This part closes the gearbox of a 12 V linear actuator and carries its rear mounting pin. Datum: pin centre; z along the rod, x toward the motor, y along the pin.

- Bracket: 20.3 mm gap, 6 mm or quarter-inch pin. Load 2,500 N along z, both ways.
- Gearbox body: joint at z 25, 40 mm wide, R20 about x 35; at the other end a 24 mm flat at x -21, with chamfers from x -12.5. Its lip stands 2.2 mm inside the edge. Its face lies at z 25.4, behind a 0.5 mm gasket squeezed to 0.4 mm.
- Tapped M4 posts, 6.4 mm round, end at z 19.4, at (-11, ±15.5) and (50.5, 0).
- Screw tail on the z axis, ending at z 6.5, in a 6 x 10 x 6 bush.
- Two 3 mm gear pins at (26.31, 8.47) and (18.55, -3.61), ending at z 11.8. Their shims need faces at z 14.
- The output gear's 12 mm hub reaches z 12.8.
- Cable boot: 7.6 mm neck at z 18.8, 43° from x about (35, 0), fitted from the joint.
- Greased inside, dusty outside. 50,000 a year.

The lug, gear pins, bush and screws all need accurate places on one shell, and 50,000 a year pays for a die. Zinc fills 2 mm walls and cores small holes. The shell's draft is 1° outside and 1.8° inside.

The lug is 17 mm across its flats, which give the cross cores and the drill a nearly square face. Beside the 6.4 mm hole about 155 mm² remains, so 2,500 N gives 16 MPa. Under the lug the floor is 4 mm thick instead of 2, with a 14 mm recess for the turning hub.

Pillars run down to the posts at z 19.4, so the screws clamp metal on metal and the joint gap stays fixed. The screw heads sit in notches open to the edge, which need no slides.

The bush's seat and the 3.03 mm pin holes are machined in one set-up, since they hold the gear centres. The boot's notch opens at the joint, so the lead drops in with its boot already on.

CAD program (build123d, mm):

```python
"""Gear cover."""

import math
from build123d import *

PIN_HOLE = 6.4  # for a 6 mm or quarter-inch clevis pin
LEAD_IN = 0.3
DRAFT = 1
CORE_DRAFT = 1.8
CAST_R = 0.6  # inside corners of the castings
CAST_STOCK = 0.3  # on cast faces that are machined
CASE_R = 20  # half its width, and so the height of the rod over the floor
CASE_ARC = 35  # centre of its round end
FLAT = 21  # from the rod to the flat side of gearbox and tube
FLAT_HALF = 12
CORNER = 12.5  # where the chamfers begin
WALL = 2
MOTOR_OFFSET = 35.5
LUG_AT = -8
LUG_D = 20  # rod and lug fit the 20.3 mm gap of the series' bracket
LUG_FLATS, LUG_BLEND = 17, 4
LUG_CORE_D = 5.9  # the pin hole as cast
COVER_AT = 10
JOINT_AT = 25
COVER_SCREWS = [(-11, 15.5), (-11, -15.5), (50.5, 0)]
COVER_SCREW_HOLE = 4.5
HEAD_SEAT_AT = 12.2
HEAD_NOTCH_D = 8.8
HEAD_NOTCH_MOUTH = 12
PILLAR_D = 6.8
POST_D = 6.4  # the body's tapped posts
POST_AT = 19.4  # posts and pillars are machined to meet here, which sets the gasket's squeeze
PIN_BOSS_D = 7
COVER_BOSS_AT = 14
PAD_REACH, HUB_ROOM_D = 24, 14  # the thick floor that carries the lug
COVER_PIN_HOLE, COVER_PIN_DEPTH = 3.03, 3  # gear pins and bush locate the cover
BUSH_D, BUSH_L = 10, 6  # sintered bush 6 x 10 x 6
BUSH_RELIEF_D, BUSH_RELIEF_L = 8, 1
LIP_PLAY = 0.2
FINE_MODULE, MODULE = 0.5, 0.7
MOTOR_TEETH, FIRST_TEETH, PINION_TEETH, SECOND_TEETH, OUTPUT_TEETH = 18, 32, 12, 29, 42
SECOND_PIN_ANGLE = -11  # about the screw, from the motor
FIRST_MESH = FINE_MODULE * (MOTOR_TEETH + FIRST_TEETH) / 2
SECOND_MESH = MODULE * (PINION_TEETH + SECOND_TEETH) / 2
THIRD_MESH = MODULE * (PINION_TEETH + OUTPUT_TEETH) / 2
BOOT_ANGLE = 43
BOOT_AT = 18.8
BOOT_NECK_D = 7.6
ON_BASE = (Align.CENTER, Align.CENTER, Align.MIN)
FROM_TOP = (Align.CENTER, Align.CENTER, Align.MAX)


def tan(degrees):
    return math.tan(math.radians(degrees))


def polar(radius, degrees, centre=(0, 0)):
    return (centre[0] + radius * math.cos(math.radians(degrees)), centre[1] + radius * math.sin(math.radians(degrees)))


def bearing_of(start, end):
    return math.degrees(math.atan2(end[1] - start[1], end[0] - start[0]))


MOTOR_AXIS = (MOTOR_OFFSET, 0)
SECOND_PIN = polar(THIRD_MESH, SECOND_PIN_ANGLE)
PIN_SPAN = math.dist(SECOND_PIN, MOTOR_AXIS)
PIN_SWING = math.degrees(math.acos((SECOND_MESH**2 + PIN_SPAN**2 - FIRST_MESH**2) / (2 * SECOND_MESH * PIN_SPAN)))
FIRST_PIN = polar(SECOND_MESH, bearing_of(SECOND_PIN, MOTOR_AXIS) + PIN_SWING, SECOND_PIN)
GEAR_PINS = [FIRST_PIN, SECOND_PIN]


def level(z):
    return Plane.XY.offset(z)


def case_outline(inset=0):
    """The gearbox seen along the rod."""
    with BuildSketch() as outline:
        with BuildLine():
            Polyline((CASE_ARC, CASE_R), (-CORNER, CASE_R), (-FLAT, FLAT_HALF), (-FLAT, -FLAT_HALF), (-CORNER, -CASE_R), (CASE_ARC, -CASE_R))
            ThreePointArc((CASE_ARC, -CASE_R), (CASE_ARC + CASE_R, 0), (CASE_ARC, CASE_R))
        make_face()
        if inset:
            offset(amount=-inset, kind=Kind.INTERSECTION)
    return outline.sketch


def outward(screw):
    """The direction in which a cover screw lies nearest to the gearbox's edge."""
    return 0 if screw[1] == 0 else math.copysign(90 + bearing_of((-FLAT, FLAT_HALF), (-CORNER, CASE_R)) / 2, screw[1])


def bay(screw, diameter, mouth):
    """A round about a cover screw that opens toward the gearbox's edge."""
    reach = 6
    with BuildSketch() as outline:
        with Locations(Location(screw, outward(screw))):
            Circle(diameter / 2)
            Polygon((0, -diameter / 2), (reach, -mouth / 2), (reach, mouth / 2), (0, diameter / 2), align=None)
    return outline.sketch


def boot_notch(grow=0):
    """The boot's section in the cover's wall; x runs along the rod from the lead."""
    with BuildSketch() as outline:
        radius, length = BOOT_NECK_D / 2 + grow, JOINT_AT - BOOT_AT
        with BuildLine():
            Polyline((0, radius), (length, radius + length * tan(CORE_DRAFT)), (length, -radius - length * tan(CORE_DRAFT)), (0, -radius))
            ThreePointArc((0, -radius), (-radius, 0), (0, radius))
        make_face()
    return outline.sketch


def boot_plane(radius):
    """Square to the boot's neck where it passes through the cover's wall."""
    return Plane((*polar(radius, BOOT_ANGLE, (CASE_ARC, 0)), BOOT_AT), x_dir=(0, 0, 1), z_dir=(*polar(1, BOOT_ANGLE), 0))


def turned(*points):
    """A half section of (radius, z) points, to revolve about z."""
    with BuildSketch(Plane.XZ) as section:
        with BuildLine():
            Polyline(*points, close=True)
        make_face()
    return section.sketch


def bore_section(diameter, start, end, lead_in=LEAD_IN, point=0):
    """The half section of a hole from its mouth at start to its floor at end."""
    way, radius = math.copysign(1, end - start), diameter / 2
    return turned((0, start), (radius + lead_in, start), (radius, start + way * lead_in), (radius, end), (0, end + way * point))


def round_tool(section):
    with BuildPart() as tool:
        revolve(section, Axis.Z)
    return tool.part


machined = True

inside, pillar = COVER_AT + WALL, POST_AT + CAST_STOCK
with BuildPart() as room:
    extrude(level(JOINT_AT) * case_outline(WALL), amount=inside - JOINT_AT, taper=CORE_DRAFT)
    fillet(room.faces().sort_by(Axis.Z)[0].edges(), CAST_R)
    for screw in COVER_SCREWS:  # a pad under each head, and a pillar down to the body's post
        extrude(level(inside) * bay(screw, HEAD_NOTCH_D + 3, HEAD_NOTCH_MOUTH + 5), amount=HEAD_SEAT_AT - COVER_AT, taper=CORE_DRAFT, mode=Mode.SUBTRACT)
        extrude(level(inside) * bay(screw, PILLAR_D, 2 * PILLAR_D), amount=pillar - inside, taper=DRAFT, mode=Mode.SUBTRACT)
    with BuildSketch(level(JOINT_AT)):
        with Locations(COVER_SCREWS):
            Circle(POST_D / 2 + LIP_PLAY)
    extrude(amount=pillar - JOINT_AT, taper=DRAFT)
    with BuildSketch(level(inside)):  # the lug's pad, and a boss for each gear pin
        with Locations((PAD_REACH, 0)):
            Rectangle(PAD_REACH + 2 * FLAT, 4 * CASE_R, align=(Align.MAX, Align.CENTER))
        with Locations(GEAR_PINS):
            Circle(PIN_BOSS_D / 2)
    extrude(amount=COVER_BOSS_AT - inside, taper=3, mode=Mode.SUBTRACT)
    with Locations((0, 0, inside)):
        Cone(HUB_ROOM_D / 2 - 0.3, HUB_ROOM_D / 2, COVER_BOSS_AT - inside, align=ON_BASE)
with BuildPart() as cover:
    extrude(level(JOINT_AT) * case_outline(), amount=COVER_AT - JOINT_AT, taper=DRAFT)
    fillet(cover.faces().sort_by(Axis.Z)[0].edges(), 0.5)
    with BuildSketch(level(COVER_AT)):
        Circle(LUG_D / 2)
        Rectangle(LUG_FLATS, LUG_FLATS, mode=Mode.INTERSECT)
    extrude(amount=LUG_AT - COVER_AT, taper=0.7)
    fillet(cover.edges().filter_by_position(Axis.Z, LUG_AT + 1, COVER_AT - 1), LUG_BLEND)
    fillet(cover.faces().sort_by(Axis.Z)[0].edges(), 1)
    fillet(cover.faces().filter_by(Plane.XY).sort_by(Axis.Z)[1].inner_wires().edges(), 1)
    with Locations(Rot(X=90), Rot(X=-90)):  # a tapered pin from each side cores the lug's hole
        Cone(LUG_CORE_D / 2 - LUG_FLATS / 2 * tan(1.4), LUG_CORE_D / 2, LUG_FLATS / 2, align=ON_BASE, mode=Mode.SUBTRACT)
    add(room.part, mode=Mode.SUBTRACT)
    for screw in COVER_SCREWS:
        extrude(level(COVER_AT) * bay(screw, HEAD_NOTCH_D, HEAD_NOTCH_MOUTH), amount=HEAD_SEAT_AT - COVER_AT, taper=3, mode=Mode.SUBTRACT)
    extrude(boot_plane(CASE_R - 2 * WALL) * boot_notch(), amount=3 * WALL, mode=Mode.SUBTRACT)
    with Locations((0, 0, inside)):  # cored for the bush and the screw's tail
        Cone(BUSH_D / 2 - CAST_STOCK - BUSH_L * tan(CORE_DRAFT), BUSH_D / 2 - CAST_STOCK, BUSH_L - CAST_STOCK, align=FROM_TOP, mode=Mode.SUBTRACT)
        Cone(BUSH_RELIEF_D / 2, BUSH_RELIEF_D / 2 + LEAD_IN, BUSH_L + BUSH_RELIEF_L, align=FROM_TOP, mode=Mode.SUBTRACT)
    if machined:
        revolve(bore_section(BUSH_D, inside, inside - BUSH_L), Axis.Z, mode=Mode.SUBTRACT)
        with Locations(GEAR_PINS):
            add(round_tool(bore_section(COVER_PIN_HOLE, COVER_BOSS_AT, COVER_BOSS_AT - COVER_PIN_DEPTH)), mode=Mode.SUBTRACT)
        with Locations(COVER_SCREWS):
            Cylinder(COVER_SCREW_HOLE / 2, POST_AT, align=ON_BASE, mode=Mode.SUBTRACT)
        with Locations([(*screw, POST_AT) for screw in COVER_SCREWS]):
            Cylinder(POST_D / 2 + LIP_PLAY / 2, CAST_STOCK, align=ON_BASE, mode=Mode.SUBTRACT)
        Cylinder(PIN_HOLE / 2, LUG_D, rotation=(90, 0, 0), mode=Mode.SUBTRACT)

result = cover.part
```
